Six hundred of these a year let the fender arms of a washing robot swing through 20 degrees. Measured down from the underside of the deck: a washer 3 mm thick comes first, then the arm's bush, with a working bore of 16.13, from 3.2 to 27.5; an M8 x 25 screw comes from above through 14 mm of stacked brace, deck and washer. A mullion may push the arm's disc with 100 N at 92 mm below the deck, the arm must not drop off or bind, and the joint hangs out in spray and grit.

The push tilts the pin: 100 N x 89 mm = 8.9 N m at the washer. I make the pin 16 mm thick, which leaves 0.13 mm of play in the bush. Even where the M8 thread hollows it out, the stress is 8,900 / 377 mm³ = 24 MPa.

It is turned from 303 bar, which resists the spray and threads cleanly. A 24 mm head, 3 mm thick, carries the arm. From the head to the end face the shank measures 24.6 mm against the bush's 24.3, so the screw can be pulled tight on the washer while the arm keeps 0.3 mm of end play.

The thread is 14 mm deep, for the 11 mm of screw that reaches it.

CAD program (build123d, mm):

```python
"""Arm pivot. Its screw clamps the deck between a wide washer and the brace. Z runs up, and the deck's underside lies at z = 127."""

import math
from build123d import *

DECK_TOP, DECK_T = 130, 3
DECK_UNDER = DECK_TOP - DECK_T
ARM_Z = 111
ARM_T = 22
PIVOT_D = 16
WASHER_T = 3
PITCH = {3: 0.5, 4: 0.7, 5: 0.8, 6: 1, 8: 1.25}
DOWN = (0, 0, -1)


def rounded(corners):
    """A face inside corners (x, y) or (x, y, radius)."""
    face = Face(Wire.make_polygon([c[:2] for c in corners]))
    for x, y, r in (c for c in corners if len(c) > 2 and c[2]):
        face = face.fillet_2d(r, [min(face.vertices(), key=lambda v: math.hypot(v.X - x, v.Y - y))])
    return face if face.normal_at().Z > 0 else -face


def spin(profile, mode=Mode.ADD):
    """Revolves corners (radius, z) or (radius, z, fillet) about Z."""
    revolve(Plane.XZ * rounded(profile), axis=Axis.Z, mode=mode)


def rod(d, at, along, length, mode=Mode.ADD):
    with Locations(Plane(at, z_dir=along)):
        Cylinder(d / 2, length, align=(Align.CENTER, Align.CENTER, Align.MIN), mode=mode)


def drill(d, at, along, depth):
    rod(d, at, along, depth, Mode.SUBTRACT)


def tapped(d, at, along, depth):
    """A blind thread, drilled two pitches deeper."""
    drill(d, at, along, depth)
    drill(round(d - PITCH[d], 1), at, along, depth + 2 * PITCH[d])


ARM_FOOT = ARM_Z - ARM_T / 2
PIVOT_TOP = DECK_UNDER - WASHER_T


def pivot_profile():
    r = PIVOT_D / 2
    return [(0, ARM_FOOT - 3.6), (11.5, ARM_FOOT - 3.6), (12, ARM_FOOT - 3.1), (12, ARM_FOOT - 0.6), (r, ARM_FOOT - 0.6), (r, PIVOT_TOP - 0.5), (r - 0.5, PIVOT_TOP), (0, PIVOT_TOP)]


with BuildPart() as pin:
    spin(pivot_profile())
    tapped(8, (0, 0, PIVOT_TOP), DOWN, 14)

result = pin.part
```
